- Damps the space between a keyboard's switch plate and circuit board, 3.5 mm apart; 30,000 a year.
- Datum: mid-length x = 0, y rearwards.
- Plate and board, without tabs: x = ±159.2, y = −62.7 to 60.3; under the arrow keys to −67.5.
- Switches 13.9 square, a lamp inside each outline; just under the plate, clips 3.6 wide at front and rear make them 14.7 deep. Key widths in 19.05 mm units from x = −157.2, (gaps):
  - y 48.8: 1,(¼),4×1,(¼),4×1,(¼),4×1,(¼),1,(½),1
  - y 25: 13×1,2,(½),1
  - y 5.95: 1½,12×1,1½,(½),1
  - y −13.1: 1¾,11×1,2¼,(½),1
  - y −32.15: 2¼,10×1,1¾,(¼),Up,(¼),1
  - y −51.2: 3×1¼,6¼,2×1¼,(¾),3 arrows
  - Arrows 4.76 further forward.
- Keys of 2 units or more: housings 6.4 wide at ±11.9 (6¼: ±50), from 10.5 before to 9.4 behind centre, joined by a moving wire.
- Spacers Ø4.35: y 48.8: x −135.7, −54.8, 133.4; y 5.95: −131, 102.4; y −3.15: −52.4, 42.9; y −36.9: 135.7; y −51.2: −133.4, 0, 57.2.

Foam of 3.5 mm fills the gap exactly, so it damps both faces without pushing them apart. A steel-rule die cuts it from sheet, which calls for simple windows and webs that do not tear.

Each switch gets a window 15 mm square, with the lamp inside it: 0.55 mm clear all round the body, but only 0.15 mm at the clips. Foam that touches a clip there is soft enough to give way. Between keys at normal pitch, that leaves webs of 4 mm.

The wide keys need more. One rectangle, 24.45 mm deep and 8.4 mm longer than the distance between housings, clears both housings and the wire, which must not rub on foam.

The spacers stand between switches, where a separate round hole would leave slivers. Their openings therefore run into the neighbouring switch windows.

The outside follows plate and board but leaves out the plate's tabs, which have their own support. Under the 6¼ unit key, the opening breaks through the front edge.

The model, in CadQuery:

```python
"""Plate foam."""

import cadquery as cq

UNIT = 19.05
KEYS_WIDE = 16.5
NUMBER_ROW_Y = 25
ISLAND = 0.25  # units between blocks of keys
ROWS = [  # units in front of the number row, keys as name:width (_ is a gap)
    (-1 - ISLAND, "Esc _:0.25 F1 F2 F3 F4 _:0.25 F5 F6 F7 F8 _:0.25 F9 F10 F11 F12 _:0.25 Print _:0.5 Delete"),
    (0, "Grave 1 2 3 4 5 6 7 8 9 0 Minus Equal Backspace:2 _:0.5 Home"),
    (1, "Tab:1.5 Q W E R T Y U I O P LBracket RBracket Backslash:1.5 _:0.5 PageUp"),
    (2, "Caps:1.75 A S D F G H J K L Semicolon Quote Enter:2.25 _:0.5 PageDown"),
    (3, "LShift:2.25 Z X C V B N M Comma Dot Slash RShift:1.75 _:0.25 Up _:0.25 End"),
    (4, "LCtrl:1.25 Meta:1.25 LAlt:1.25 Space:6.25 RAlt:1.25 Fn:1.25 _:0.75 Left Down Right"),
]
ARROWS = ("Up", "Left", "Down", "Right")
STACK_MARGIN = 2
PLATE_FOAM_T = 3.5
FOAM_WEB = 4
NUT_SPOTS = [(1.125, -1.25), (5.375, -1.25), (15.25, -1.25), (1.375, 1), (13.625, 1), (15.375, 3.25),
             (1.25, 4), (8.25, 4), (11.25, 4)]  # in the wide gaps of a row: units from the left, row
MIDDLE_NUT_SPOTS, MIDDLE_NUT_Y = (5.5, 10.5), -3.15  # where three switches meet
SHORT_SPAN, LONG_SPAN = 23.8, 100
STAB_W = 6.4


def lay_out():
    """The keys as (name, x, y, span)."""
    keys = []
    for forward, line in ROWS:
        left = -KEYS_WIDE / 2
        for name, _, width in (word.partition(":") for word in line.split()):
            units = float(width or 1)
            y = NUMBER_ROW_Y - (forward + ISLAND * (name in ARROWS)) * UNIT
            span = LONG_SPAN if name == "Space" else SHORT_SPAN if units >= 2 else 0
            if name != "_":
                keys.append((name, (left + units / 2) * UNIT, y, span))
            left += units
    return keys


KEYS = lay_out()
KEY_SPOTS = [(x, y) for _, x, y, _ in KEYS]
LONG_KEYS = [(x, y, span) for _, x, y, span in KEYS if span]
ROW_NUTS = [((u - KEYS_WIDE / 2) * UNIT, NUMBER_ROW_Y - row * UNIT) for u, row in NUT_SPOTS]
MIDDLE_NUTS = [((u - KEYS_WIDE / 2) * UNIT, MIDDLE_NUT_Y) for u in MIDDLE_NUT_SPOTS]


def stack_layer(thickness):
    """A layer with the outline of plate, foam and board."""
    reach = UNIT / 2 + STACK_MARGIN
    layer = cq.Workplane("XY")
    for arrows in (False, True):
        spots = [(x, y) for name, x, y, _ in KEYS if (name in ARROWS) == arrows]
        xs, ys = [x for x, _ in spots], [y for _, y in spots]
        block = (
            cq.Workplane("XY")
            .moveTo((min(xs) + max(xs)) / 2, (min(ys) + max(ys)) / 2)
            .rect(max(xs) - min(xs) + 2 * reach, max(ys) - min(ys) + 2 * reach)
            .extrude(thickness)
        )
        layer = layer.union(block)
    return layer.edges("|Z").fillet(1)


window = UNIT - FOAM_WEB - 0.05
windows = (
    cq.Workplane("XY")
    .pushPoints(KEY_SPOTS)
    .rect(window, window)
    .extrude(PLATE_FOAM_T)
    .edges("|Z")
    .fillet(0.5)
)
foam = stack_layer(PLATE_FOAM_T).cut(windows)
for x, y, span in LONG_KEYS:
    foam = foam.cut(
        cq.Workplane("XY")
        .moveTo(x, y)
        .rect(span + STAB_W + 2, UNIT + FOAM_WEB + 1.4)
        .extrude(PLATE_FOAM_T)
    )
row_nuts = cq.Workplane("XY").pushPoints(ROW_NUTS).rect(UNIT, window).extrude(PLATE_FOAM_T)
middle_nuts = (
    cq.Workplane("XY")
    .pushPoints([(x - UNIT / 4, y) for x, y in MIDDLE_NUTS])
    .rect(window, UNIT / 2)
    .extrude(PLATE_FOAM_T)
)

result = foam.cut(row_nuts).cut(middle_nuts)
```
